- A swinging light screen turns on two of these, one at each end of its upright. The same pin must serve both ends.
- Datum: the bearing face nearest the upright; depths run away from the upright.
- Bearing: 20 mm bore, 0 to 18 mm deep, self-aligning. Its inner ring measures about 28 mm across at the face. The pin must slide in at assembly.
- Bearing block: ends at 35 mm.
- Actuator, at the lower end only: a 14 mm square socket from 35 mm, 17 mm deep.
- Upright: steel tube 40 x 40 x 3 mm, whose end stands 8 mm back from the datum at the lower end, and 10 mm at the upper, where 2 mm of float is wanted.
- Loads: 260 N along the axis, up to 220 N across it, 40 N·m of torque.
- Twenty a year, in a dusty shop.

The pin has to join a steel tube, so I turn it from S235 and weld it in.

From the tube outward:
- a 33.8 mm plug, 20 mm long, centres the pin in the 34 mm bore;
- a 40 mm flange, 5 mm thick, bears on the middle 21 mm of each of the tube's four sides and is welded there, in four runs; being round, it leaves the bore's corners open, and these are filled with sealant after welding, against the dust;
- a 26 mm collar, 3 mm high, rests at the lower end on the inner ring only, so the seals and outer ring stay free;
- a 19.98 mm journal slides into the bearing.

The end is milled to a 13.85 mm square, which enters the 14 mm socket with 0.15 mm of play. It is the weakest section: 40,000 / (0.208 x 13.85³) = 72 MPa in shear, about half of what S235 bears before it yields. The upper pin carries the square unused, which saves a second drawing and set-up.

The model, in build123d:

```python
"""Gate pin. z = 0 is the brief's datum at the lower end, and lies 2 mm nearer the upright at the upper. z points toward the upright, so the brief's depths are negative here."""

from build123d import *

STAIR_TUBE = 40
GATE_BLOCK_T = 35
GATE_BEARING = (20, 47, 18)
JOURNAL_PLAY = 0.02
SQUARE = 14
SQUARE_L = 15
SQUARE_PLAY = 0.15
PIN_COLLAR, PIN_COLLAR_L, PIN_FLANGE_L, PIN_PLUG, PIN_PLUG_L = 26, 3, 5, 33.8, 20


def outline(points):
    """A sketch through corners (x, y) or, rounded, (x, y, radius)."""
    with BuildSketch() as sketch:
        with BuildLine():
            Polyline(*[p[:2] for p in points], close=True)
        make_face()
        for x, y, radius in (p for p in points if len(p) == 3):
            fillet(sketch.vertices().sort_by_distance((x, y))[0], radius)
    return sketch.sketch


def turned(points):
    """Revolves (radius, z) points about z, in the part that is being built."""
    revolve(Plane.XZ * outline(points), Axis.Z)


journal, flange = (GATE_BEARING[0] - JOURNAL_PLAY) / 2, PIN_COLLAR_L + PIN_FLANGE_L
end, top = -GATE_BLOCK_T - SQUARE_L, flange + PIN_PLUG_L
with BuildPart() as part:
    turned([(0, end), (journal - 1, end), (journal, end + 1), (journal, 0), (PIN_COLLAR / 2, 0), (PIN_COLLAR / 2, PIN_COLLAR_L), (STAIR_TUBE / 2, PIN_COLLAR_L),
            (STAIR_TUBE / 2, flange), (PIN_PLUG / 2, flange), (PIN_PLUG / 2, top - 1), (PIN_PLUG / 2 - 1, top), (0, top)])
    with BuildSketch(Plane.XY.offset(end)):
        Circle(journal + 1)
        RectangleRounded(SQUARE - SQUARE_PLAY, SQUARE - SQUARE_PLAY, 2, mode=Mode.SUBTRACT)
    extrude(amount=SQUARE_L + 1, mode=Mode.SUBTRACT)

result = part.part
```
